This part joins a prosthetic knee's frame to the 30 mm tube below it, and serves as the scale that tells the controller when the foot is loaded. Heights are measured down from the frame's flat underside.
- Frame: a 10 mm pocket, 2 deep, on the axis; a 4 mm dowel standing out 4 mm, 12.5 behind the axis; four M6 threads on a 19 mm circle, at 45 degrees to straight ahead.
- Tube: 30 h9, its upper end at 17 mm. The technician must be able to turn it, lock it and release it.
- Two foil strain gauges, 6 × 7 mm, one in front and one behind, clear of any step in the surface.
- The leg's shell slides down over the part through a 50 mm round hole, centred 2.5 mm behind the axis.
- Loads: 154 N m fore and aft with 1,200 N each step; 6,250 N once.
- 400 a year.

Gauges want an even surface with a known strain, so the upper part is a round neck, 38 mm outside and 26 inside. At push-off it sees about 41 MPa where the bolt heads' pockets thin the wall from inside, and up to 50 where the tube's bore begins. The neck runs into the collar in a 1.5 mm radius, away from the gauges. Four M6 bolts go up through its 8 mm roof from inside the bore, which leaves the outside free.

From 17 mm down, a 30.02 mm bore takes 30 mm of tube. The collar sits 2.5 mm to the rear, which gives room for an M5 pinch screw behind the tube, and at 47 mm it passes the shell's hole. A 1.5 mm slit ends in a cross slot 18 × 8 mm, so the ears close without bending the neck and upsetting the gauges. The material is 7075, turned on two centres, then milled, slit and anodised.

The part in CadQuery (millimetres):

```python
"""Tube clamp.

The origin is on the knee's axis, 188 mm above the frame's flat underside, so that underside is at z = -188.
x points to the toe, y to the wearer's left, z up.
"""

import cadquery as cq

TUBE_D = 30
LEAD = 0.4  # lead-in chamfer of bores and shaft ends
PLAY = 0.04  # slip and running fits, taken off the shaft unless that is a standard part
BASE_BOTTOM = -188
COLLAR_X, COLLAR_TOP, COLLAR_BOTTOM, COLLAR_TOP_D, COLLAR_BOTTOM_D = -2.5, -210, -235, 47, 42
TUBE_SEAT = -205
NECK_D = 38
NECK_R = 1.5
NECK_BORE = 26
NECK_ROOF = -196
NECK_ROOF_R = 3
PILOT_D = 10
PILOT_H = 1.8
DOWEL_X = -12.5
DOWEL_D = 4
CLAMP_PCD, CLAMP_BOLT, CLAMP_BOLT_ROOM = 19, 6, 10.5
PINCH_D = 5
PINCH_X, PINCH_Z, PINCH_SEAT = -19, -225, -8  # M5 of class 10.9, at 7 N m
CLAMP_FIT = TUBE_D + PLAY / 2  # finish-bored to IT7, for a pylon of 30 h9
SLIT_W = 1.5
CROSS_SLOT_W, CROSS_SLOT_H, CROSS_SLOT_Z = 18, 8, -215  # the slit ends in it, so that the collar's ears bend free of the neck
DOWEL_SEAT = 4.5

collar = (
    cq.Workplane("XZ", origin=(COLLAR_X, 0, 0))
    .polyline([
        (0, COLLAR_BOTTOM),
        (COLLAR_BOTTOM_D / 2 - 1, COLLAR_BOTTOM),
        (COLLAR_BOTTOM_D / 2, COLLAR_BOTTOM + 1),
        (COLLAR_TOP_D / 2, COLLAR_TOP),
        (0, COLLAR_TOP),
    ])
    .close()
    .revolve(360, (0, 0, 0), (0, 1, 0))
)

pilot_r = (PILOT_D - PLAY) / 2
neck = (
    cq.Workplane("XZ")
    .moveTo(0, BASE_BOTTOM + PILOT_H)
    .lineTo(pilot_r - LEAD, BASE_BOTTOM + PILOT_H)
    .lineTo(pilot_r, BASE_BOTTOM + PILOT_H - LEAD)
    .lineTo(pilot_r, BASE_BOTTOM)
    .lineTo(NECK_D / 2 - LEAD, BASE_BOTTOM)
    .lineTo(NECK_D / 2, BASE_BOTTOM - LEAD)
    .lineTo(NECK_D / 2, COLLAR_TOP + NECK_R)
    .tangentArcPoint((NECK_D / 2 + NECK_R, COLLAR_TOP), relative=False)
    .lineTo(0, COLLAR_TOP)
    .close()
    .revolve(360, (0, 0, 0), (0, 1, 0))
)

# takes the standard 30 mm pylon, 30 deep
bore = (
    cq.Workplane("XZ")
    .moveTo(0, NECK_ROOF)
    .lineTo(NECK_BORE / 2 - NECK_ROOF_R, NECK_ROOF)
    .tangentArcPoint((NECK_BORE / 2, NECK_ROOF - NECK_ROOF_R), relative=False)
    .lineTo(NECK_BORE / 2, TUBE_SEAT)
    .lineTo(CLAMP_FIT / 2, TUBE_SEAT)
    .lineTo(CLAMP_FIT / 2, COLLAR_BOTTOM + 1)
    .lineTo(TUBE_D / 2 + 1, COLLAR_BOTTOM)
    .lineTo(0, COLLAR_BOTTOM)
    .close()
    .revolve(360, (0, 0, 0), (0, 1, 0))
)

clamp = collar.union(neck).cut(bore)

# pinch bolt: head pocket, clearance and thread
pinch = cq.Workplane("XZ", origin=(PINCH_X, 0, PINCH_Z))
pinch_head = (
    cq.Workplane("XZ", origin=(PINCH_X, PINCH_SEAT, PINCH_Z))
    .circle(9 / 2)
    .extrude(COLLAR_TOP_D / 2 + PINCH_SEAT)
)
clamp = (
    clamp.cut(pinch_head)
    .cut(pinch.circle(5.5 / 2).extrude(-PINCH_SEAT))
    .cut(cq.Workplane("XZ", origin=(PINCH_X, 0, PINCH_Z)).circle(PINCH_D / 2).extrude(-COLLAR_TOP_D / 2))
)

# dowel
clamp = (
    clamp.copyWorkplane(cq.Workplane("XY", origin=(0, 0, BASE_BOTTOM)))
    .pushPoints([(DOWEL_X, 0)])
    .cskHole(DOWEL_D + PLAY, DOWEL_D + PLAY + 2 * LEAD, 90, depth=DOWEL_SEAT)
)

# clamp bolts, and the room for their heads
bolts = (
    cq.Workplane("XY", origin=(0, 0, BASE_BOTTOM))
    .polarArray(CLAMP_PCD / 2, 45, 360, 4)
    .circle((CLAMP_BOLT + 0.6) / 2)
    .extrude(NECK_ROOF - NECK_ROOF_R - BASE_BOTTOM)
)
bolt_rooms = (
    cq.Workplane("XY", origin=(0, 0, TUBE_SEAT))
    .polarArray(CLAMP_PCD / 2, 45, 360, 4)
    .circle(CLAMP_BOLT_ROOM / 2)
    .extrude(NECK_ROOF - TUBE_SEAT)
)
clamp = clamp.cut(bolts).cut(bolt_rooms)

cross_slot = (
    cq.Workplane("YZ", origin=(0, 0, CROSS_SLOT_Z))
    .slot2D(CROSS_SLOT_W, CROSS_SLOT_H)
    .extrude(-COLLAR_TOP_D)
)
slit = cq.Workplane("XY", origin=(-COLLAR_TOP_D, 0, COLLAR_BOTTOM)).box(
    COLLAR_TOP_D, SLIT_W, CROSS_SLOT_Z - COLLAR_BOTTOM, centered=(False, True, False)
)

result = clamp.cut(cross_slot).cut(slit)
```
